- Closes the blind end of a cutter spindle's bore in an aluminium gear case and holds the bearing there.
- Datum: the machined case face, with a 47 mm bore.
- The bearing's outer ring, 47 mm across, ends 7 mm inside the face. A 0.5 mm shim lies on it.
- The turning spindle end carries a 31 mm washer and a screw head that reaches 4 mm outside the face.
- Four M5 threads lie on a 58 mm circle.
- A side plate passes 8.5 mm outside the face when the case tilts.
- Thrust outward: about 4 kN, estimated.
- Oil splash inside at up to 0.3 bar; a 44 x 2 O-ring is available.
- One per machine, 200 a year.

Two neighbours squeeze this cap: the screw head inside and the plate that sweeps past outside. The flange is 7.5 mm thick, which leaves 1 mm to the plate. The screw heads must not stand proud, so they sink 5.2 mm.

The recess is 40 mm wide and 11 mm deep from the spigot's end. Its floor lies 4.5 mm outside the case face, 0.5 mm clear of the turning screw head, with a 3 mm wall left.

The spigot is 6.5 mm long and 46.9 mm across. Its rim presses on the shim and so on the outer ring only. A groove with a 44 mm floor squeezes the 2 mm O-ring by a quarter. The thrust puts 1 kN on each M5 screw, about 70 MPa.

It is turned from C45, which keeps such thin sections stiff, and blackened. The flange is 74 mm across.

The model, in build123d:

```python
"""Spindle cap."""

import math
from build123d import *

EDGE = 0.5  # chamfer on turned edges
CLEARANCE = {5: 5.5, 6: 6.6, 8: 9, 10: 11}
COUNTERBORE = {5: 9.5, 6: 11}
RING_GROOVE = 2.65
RING_DEPTH = 1.5
SPIGOT_PLAY = 0.1
SMALL_BORE = 47
CAP_T, CAP_SPIGOT, CAP_RECESS_D, CAP_RECESS, CAP_SCREW, CAP_SINK = 7.5, 6.5, 40, 11, 5, 5.2
CAP_PCD = 58
BLIND_CAP_D = 74
CAP_ANGLES = (45, 135, 225, 315)


def polar(r, angle, centre=(0, 0)):
    return (centre[0] + r * math.cos(math.radians(angle)), centre[1] + r * math.sin(math.radians(angle)))


def stepped(start, *steps, bore=False, ends=(EDGE, EDGE)):
    """(radius, z) points of a turned contour. A step is (diameter, z at its end), with a third size for the chamfer of its free edge at the next step."""
    way, points, z = -1 if bore else 1, [], start
    for k, (d, to, *_) in enumerate(steps):
        r, sides = d / 2, []
        for other, end in ((k - 1, ends[0]), (k + 1, ends[1])):
            if 0 <= other < len(steps):
                rise = way * (d - steps[other][0]) / 2
                sides.append(max(0, min((*steps[min(k, other)][2:], EDGE)[0], rise)))
            else:
                sides.append(end)
        points += [(r - way * sides[0], z), (r, z + sides[0]), (r, to - sides[1]), (r - way * sides[1], to)]
        z = to
    return [p for k, p in enumerate(points) if not k or math.dist(p, points[k - 1]) > 1e-6]


def section(outside, inside=None):
    """The half section of a turned piece, between its two contours."""
    inside = inside or [(0, outside[0][1]), (0, outside[-1][1])]
    points = [*outside, *reversed(inside)]
    with BuildSketch(Plane.XZ) as sketch:
        Polygon(*[p for k, p in enumerate(points) if math.dist(p, points[k - 1]) > 1e-6], align=None)
    return sketch.sketch


def ring_groove(d, middle):
    with BuildPart() as groove:
        with Locations((0, 0, middle)):
            Cylinder(d / 2 + 1, RING_GROOVE)
            Cylinder(d / 2 - RING_DEPTH, RING_GROOVE, mode=Mode.SUBTRACT)
    return groove.part


def cap_outside(bore, flange, thickness=CAP_T):
    return stepped(-CAP_SPIGOT, (bore - SPIGOT_PLAY, 0), (flange, thickness), ends=(EDGE, 1))


def cap_recess(d, depth):
    return [(d / 2 + 0.3, -CAP_SPIGOT), (d / 2, 0.3 - CAP_SPIGOT), (d / 2, depth - CAP_SPIGOT), (0, depth - CAP_SPIGOT)]


CAP_GROOVE_AT = -3.2
BLIND_CAP = (cap_outside(SMALL_BORE, BLIND_CAP_D), cap_recess(CAP_RECESS_D, CAP_RECESS))
contours = BLIND_CAP
bore = SMALL_BORE
pcd = CAP_PCD
angles = CAP_ANGLES
thickness = CAP_T

outside, inside = contours
with BuildPart() as body:
    revolve(section(outside, inside if inside[-1][0] else [*inside, (0, outside[-1][1])]), Axis.Z)
    add(ring_groove(bore, CAP_GROOVE_AT), mode=Mode.SUBTRACT)
    with Locations(*[(*polar(pcd / 2, -a), thickness) for a in angles]):
        CounterBoreHole(CLEARANCE[CAP_SCREW] / 2, COUNTERBORE[CAP_SCREW] / 2, thickness - CAP_T + CAP_SINK)

result = body.part
```
